- Purpose: hold six insulated wires over six forked contacts, and lock those contacts into a tray. 500,000 a year.
- Datum (mm): x from the jack's face, y from the middle, z from the bench.
- Contacts load from below: forks 2.2 x 0.45 at x 22.75, pitch 3.25, z 5.1 to 14.3, narrowing above z 8.4 to 1.7 at the tips, spreading 0.14 a side. Flat runs 0.6 wide in y at z 5.15 to 5.6 fan forward to 1.02 pitch at x 12.2.
- Wires: 0.85 to 1.05 over insulation, seated at z 12.0; 110 tool, 30 N each; 40 N rearward tug.
- Tray: floor z 5.1, 19.6 between walls. Walls, 22.8 outside, slope from z 11.4 at x 15.9 to z 5.1 at x 20.4. Pegs 1.7 x 1.1 at y ±7.1, z 3.4, from x 26.7. Front channel 12.4 wide, up to z 8.2; floor windows 1.9 wide at y ±5.15, x 1.8 to 3.55.
- Cover: arms at x 19.1, y ±3.25, eyes 2.2 wide, z 8.35 to 10.65; 1.2 square pushers 1.55 either side of each fork.
- Dry rooms, UL 94 V-0.

A punch-down blade strikes this piece, so it is moulded in tough PC V0, drawn along the towers.

Each slot has lips 0.7 mm apart on both sides of the fork. They pinch even 0.85 mm insulation and keep a tug off the cut copper. Beyond the lips the slot opens to 1.4 mm for the pushers. The ledge ahead of the towers is level with the seat, so the blade trims there.

Fork pockets are 0.55 x 2.2 mm at the seat and widen up and down, so steel from each side forms half. A funnel underneath leads the forks in, and grooves separate the runs.

Two prongs run forward under the tray's ledges, with barbs that drop into the floor windows: 40 N over about 1.7 mm² is 24 MPa. Windows in the rear wall take the pegs with 0.1 mm all round. Two sloped detents, about 0.8 mm proud, catch the cover's eyes and let them go again. Windows and detents lie across the draw, so the mould needs a slide at the rear for the windows and one at the front, between the prongs, for the detents.

The part in FreeCAD (millimetres):

```python
"""Terminal block."""

from math import copysign, radians, tan
import FreeCAD as App
import Part
from FreeCAD import Vector

draft, wall, edge_r = 0.5, 1.2, 0.3
play = 0.05
side_gap = 0.1
lean = tan(radians(draft))
front_x, length, width, corner_r = 9.9, 27.9, 22.8, 1.2
inner_w = 19.6                                   # between the side walls
base_z, floor_z, rim_z = 1.2, 5.1, 11.4          # the tray's underside, floor and top edge
slope_x0 = 15.9
slope_x1 = 20.4
peg_y, peg_z, peg_w, peg_h, peg_gap = 7.1, 3.4, 1.7, 1.1, 2 * side_gap
apron_x = length - wall
nose_h = 16.3
nose_l = 11.4
nose_z = 4.1
nose_top = nose_z + nose_h
port_l = 8.6
pins, pin_pitch = range(1, 7), 1.02
ledge_z = 8.2
prong_y, prong_w, prong_t, prong_tip, barb_x, barb = 5.15, 1.7, 2.0, 1.9, 3.4, 0.5
tower_x0, tower_x1, tower_z, tower_tip = 20.5, 25.0, 17.9, 1.2
shoulder_z0, shoulder_z1, blend_r = 10.0, 8.1, 0.8
slot_pitch, slot_w, slot_z = 3.25, 1.0, 9.8      # behind their lips, slots 2 and 5 run down into the shoulder
seat_z, sill_x = 12.0, 19.2                      # the wires' seat, and the ledge on which the tool trims them
lip_gap, lip_reach, lip_z = 0.7, 0.85, 15.1      # lips before and behind each fork pinch the insulation
throat_w, funnel_w = 1.6, 2.2                    # above its lips each slot opens into a funnel
deck_t0, deck_t1, trough_x, trough_z, pocket_z = 1.4, 1.9, 24.3, 8.5, 6.4
detent_y, detent_z, detent_w, detent = slot_pitch, 8.9, 2.0, 0.8
cap_z0 = nose_top
cap_z1 = 19.4
cap_r = 2.0
pusher_w = 1.2
strip_t = 0.45
run_w = 0.6
fold_x = 3.3
fan_x0 = 12.2
fan_x1 = 20.2
bend_r = 1.0
fork_w = 2.2
pocket_t = 0.55
fork_x, run_z = (tower_x0 + tower_x1) / 2, floor_z + play
fork_bend_x = fork_x - strip_t / 2 - bend_r


def pin_y(pin):
    return (pin - 3.5) * pin_pitch


def slot_y(pin):
    return (pin - 3.5) * slot_pitch


def neck_y(pin):
    """The run meets its fork at the edge nearer the jack's middle."""
    return slot_y(pin) - copysign((fork_w - run_w) / 2, slot_y(pin))


def cap_top(x):
    return cap_z0 + (cap_z1 - cap_z0) * (x - front_x) / (length - front_x)


def both_sides(half, middle=0):
    """A symmetric outline from the points of its right half."""
    return [(middle + u, v) for u, v in half] + [(middle - u, v) for u, v in reversed(half)]


def polygon_face(points):
    return Part.Face(Part.makePolygon(points + points[:1]))


def slab(points, half_w, y=0):
    """A side view's outline, extruded to half_w on either side of y."""
    return polygon_face([Vector(x, y - half_w, z) for x, z in points]).extrude(Vector(0, 2 * half_w, 0))


def bar(points, x, bar_l):
    """A front view's outline, extruded backwards from x."""
    return polygon_face([Vector(x, y, z) for y, z in points]).extrude(Vector(bar_l, 0, 0))


def narrowing(z, height, x0, x1, half_w):
    """A drafted block on a rectangle at height z; a negative height hangs down."""
    inset = lean * abs(height)
    side = slab([(x0, z), (x1, z), (x1 - inset, z + height), (x0 + inset, z + height)], half_w)
    front = bar(both_sides([(half_w, z), (half_w - inset, z + height)]), x0, x1 - x0)
    return side.common(front)


def widening(size_x, size_y, height):
    """A drafted pocket that widens upwards from a rectangle about the origin, with conical corners."""
    x, y, flare = size_x / 2, size_y / 2, lean * height
    side = slab(both_sides([(x, 0), (x + flare, height)]), y)
    parts = [bar(both_sides([(y, 0), (y + flare, height)]), -x, size_x)]
    for corner_x, corner_y, turn in ((x, y, 0), (-x, y, 90), (-x, -y, 180), (x, -y, 270)):
        corner = Part.makeCone(0, flare, height, Vector(0, 0, 0), Vector(0, 0, 1), 90)
        corner.Placement = App.Placement(Vector(corner_x, corner_y, 0), App.Rotation(Vector(0, 0, 1), turn))
        parts.append(corner)
    return side.multiFuse(parts).removeSplitter()


def run_outline(pin):
    """A contact's flat run in plan: from the fold, fanning out to the fork's bend."""
    stations = [(fold_x, pin_y(pin)), (fan_x0, pin_y(pin)), (fan_x1, neck_y(pin)), (fork_bend_x, neck_y(pin))]
    return [(x, y - run_w / 2) for x, y in stations] + [(x, y + run_w / 2) for x, y in reversed(stations)]


def block_side():
    """The block seen from the side: cheek, tower and shoulder."""
    slant = lean * (tower_z - tower_tip - shoulder_z0)
    side = slab([(slope_x1 + play, floor_z), (length, floor_z), (length, shoulder_z1), (tower_x1, shoulder_z0),
                 (tower_x1 - slant, tower_z - tower_tip), (tower_x1 - tower_tip, tower_z), (tower_x0 + tower_tip, tower_z),
                 (tower_x0 + slant, tower_z - tower_tip), (tower_x0, rim_z), (slope_x0 + play, rim_z)], width)
    edges = [e for e in side.Edges if abs(e.CenterOfMass.y) < 1
             and e.CenterOfMass.z > floor_z + 1 and abs(e.CenterOfMass.z - rim_z) > 0.1]
    return side.makeFillet(blend_r, edges)


def body_form():
    """The drafted form that tray, block and cap share."""
    x0, x1 = front_x, length
    side = slab([(x0, base_z), (x1, base_z), (x1 - lean * (cap_z1 - base_z), cap_top(x1)),
                 (x0 + lean * (cap_z0 - base_z), cap_top(x0))], width)
    side = side.makeFillet(cap_r, [e for e in side.Edges
                                   if abs(e.CenterOfMass.y) < 1 and e.CenterOfMass.z > base_z + 1])
    across = bar(both_sides([(width / 2, base_z), (width / 2 - lean * cap_z0, base_z + cap_z0)]), 0, length + 1)
    form = side.common(across)
    return form.makeFillet(corner_r, [e for e in form.Edges
                                      if abs(e.CenterOfMass.y) > 1 and e.CenterOfMass.z > base_z + 1])


# Tower row and shoulder; ahead of them the trimming ledge and a well, between two cheeks
block = block_side()
well_l = sill_x - lean * (rim_z - floor_z)
block = block.cut(widening(well_l, inner_w, rim_z - floor_z).translated(Vector(well_l / 2, 0, floor_z)))
block = block.fuse(
    Part.makeBox(fork_x - sill_x, inner_w - 2 * edge_r, seat_z - rim_z, Vector(sill_x, edge_r - inner_w / 2, rim_z))
)

# Apron with two windows for the housing's pegs
block = block.fuse(narrowing(floor_z, base_z - floor_z, apron_x + play, length + 1, inner_w / 2 - side_gap))
block = block.removeSplitter().common(body_form())
window_w, window_h = peg_w + peg_gap, peg_h + peg_gap
for y in (peg_y, -peg_y):
    block = block.cut(
        Part.makeBox(wall, window_w, window_h, Vector(apron_x, y - window_w / 2, peg_z - window_h / 2))
    )

# Deck over the contacts' runs; two prongs tuck under the nose's ledges and snap in
block = block.fuse(
    slab([(nose_l + play, floor_z), (tower_x0, floor_z), (tower_x0, floor_z + deck_t1),
          (sill_x, floor_z + deck_t1), (nose_l + play, floor_z + deck_t0)], inner_w / 2 - side_gap)
)
under, over, barb_z = floor_z + 0.1, ledge_z - side_gap, run_z - barb
for y in (prong_y, -prong_y):
    block = block.fuse(
        slab([(prong_tip, under + 0.1), (barb_x - 0.4, barb_z), (barb_x, barb_z), (barb_x, under),
              (nose_l + 2 * wall, under), (nose_l + 2 * wall, under + prong_t), (nose_l + wall, over),
              (front_x, over), (port_l, under + prong_t + 0.1), (prong_tip, under + prong_t)], prong_w / 2, y)
    )
block = block.removeSplitter()

# Underside: cored before and behind the forks, a funnel that leads them in, and a groove for each run
trough = narrowing(floor_z, trough_z - floor_z, trough_x, apron_x + play, inner_w / 2)
top_back = max(trough.Edges, key=lambda e: e.CenterOfMass.x + e.CenterOfMass.z)
block = block.cut(trough.makeChamfer(1.6, [top_back]))
block = block.cut(narrowing(floor_z, seat_z - wall - floor_z, sill_x + wall, fork_bend_x, inner_w / 2))
block = block.cut(
    slab([(tower_x0, floor_z), (fork_x + 0.6, floor_z), (fork_x + 0.35, pocket_z), (fork_x - 0.35, pocket_z),
          (fork_bend_x - 0.1, run_z + strip_t + 0.2)], inner_w / 2 - edge_r)
)
for pin in pins:
    run = polygon_face([Vector(x, y, floor_z) for x, y in run_outline(pin)])
    block = block.cut(run.makeOffset2D(play, 2).extrude(Vector(0, 0, play + strip_t)))

# Six wire slots with funnels, each crossed by a fork's pocket, which is narrowest at the seat
for pin in pins:
    block = block.cut(
        bar(both_sides([(lip_gap / 2, seat_z), (lip_gap / 2 + lean * (lip_z - seat_z), lip_z), (throat_w / 2, lip_z + 1),
                        (throat_w / 2, tower_z - tower_tip), (funnel_w / 2, tower_z)], slot_y(pin)),
            tower_x0 - 1, length)
    )
upper = widening(pocket_t, fork_w, tower_z - seat_z)
lower = widening(pocket_t, fork_w, seat_z - pocket_z).rotated(Vector(0, 0, 0), Vector(1, 0, 0), 180)
for pocket in (upper, lower):
    for pin in pins:
        block = block.cut(pocket.translated(Vector(fork_x, slot_y(pin), seat_z)))
room_l = 2 * pusher_w  # room for the cap's pushers outside the lips
room = widening(room_l, pusher_w + 2 * side_gap, tower_z - seat_z)
for x in (fork_x - lip_reach - room_l / 2, fork_x + lip_reach + room_l / 2):
    for pin in pins:
        block = block.cut(room.translated(Vector(x, slot_y(pin), seat_z)))
slot_h = seat_z + 1 - slot_z
for pin in (2, 5):
    slot = Part.makeBox(length, slot_w, slot_h, Vector(fork_x + lip_reach, slot_y(pin) - slot_w / 2, slot_z))
    block = block.cut(slot.makeFillet(edge_r, [e for e in slot.Edges if e.BoundBox.XLength > 1]))

# Two ramped detents for the cap's arms, below the ledge and clear of the wires
root, crest = sill_x + 0.1, sill_x - detent
for y in (detent_y, -detent_y):
    block = block.fuse(
        slab([(crest, detent_z), (root, detent_z - 0.65), (root, detent_z + 1.8),
              (crest, detent_z + 0.2)], detent_w / 2, y)
    )

result = block.removeSplitter()
Part.show(result)
```
